Each time a customer pushes the dust container home, its outlet must meet the fan's inlet without a leak at 13 kPa of suction. The fan has a flat round face 44 mm in diameter with a 26 mm bore, and the container's wall, with a 30 mm port on the same axis, stops 2.5 mm in front of it at the height of that axis, moving straight along it. The wall's two halves are welded together at that height, and lean away from the fan by 1.2° above it and 0.6° below. The part stays on the fan when the container comes out, and one goes into each of 50,000 robots a year.

The container arrives straight, with its wall within 1.2° of square to the face, so a plain ring that is only squeezed will do, and nothing drags across it. Soft closed-cell adhesive foam lets no air through, as open cells would, gives way under a light push and takes up the tolerance in where the container stops.

At 4 mm thick in a gap of 2.5 mm it is squeezed by 1.5 mm, or 38%, at mid-height. The wall's lean widens the gap by 22 x tan 1.2° = 0.46 mm at the ring's top and by 22 x tan 0.6° = 0.23 mm at its bottom, which leaves a squeeze of 1.04 mm, or 26%, and 1.27 mm, or 32%, so the ring is still pressed all round. The ring is 44 mm outside, to use the whole of the fan's face, and 30 mm inside, so it doesn't narrow the port. That leaves a band 7 mm wide, which tolerates some sideways error between fan and container. It is die-cut from sheet and stuck to the fan.

The part in build123d (millimetres):

```python
"""Fan seal."""

from build123d import *

DRAFT = 0.6


def discs(d, *points):
    with BuildSketch() as sketch:
        with Locations(*(points or [(0, 0)])):
            Circle(d / 2)
    return sketch.sketch


def ring(outer, inner, *points):
    return discs(outer, *points) - discs(inner, *points)


def prisms(sketch, z0, z1, draft=DRAFT, on=Plane.XY):
    """Solids from the sketch at z0 to z1, narrowing toward z1 by the draft."""
    solids, way = [], Vector(0, 0, z1 - z0)
    for face in sketch.faces():
        solid = Solid.extrude(Pos(0, 0, z0) * face, way)
        if draft:
            solid = solid.draft([f for f in solid.faces() if abs(f.normal_at().Z) < 0.5], Plane((0, 0, z0), z_dir=way), draft)
        solids.append(on.location * solid)
    return solids


def pad(sketch, z0, z1, draft=DRAFT, on=Plane.XY):
    add(prisms(sketch, z0, z1, draft, on))


FAN_SEAL = (44, 30, 4)

with BuildPart() as part:
    pad(ring(*FAN_SEAL[:2]), 0, FAN_SEAL[2], 0)

result = part.part
```
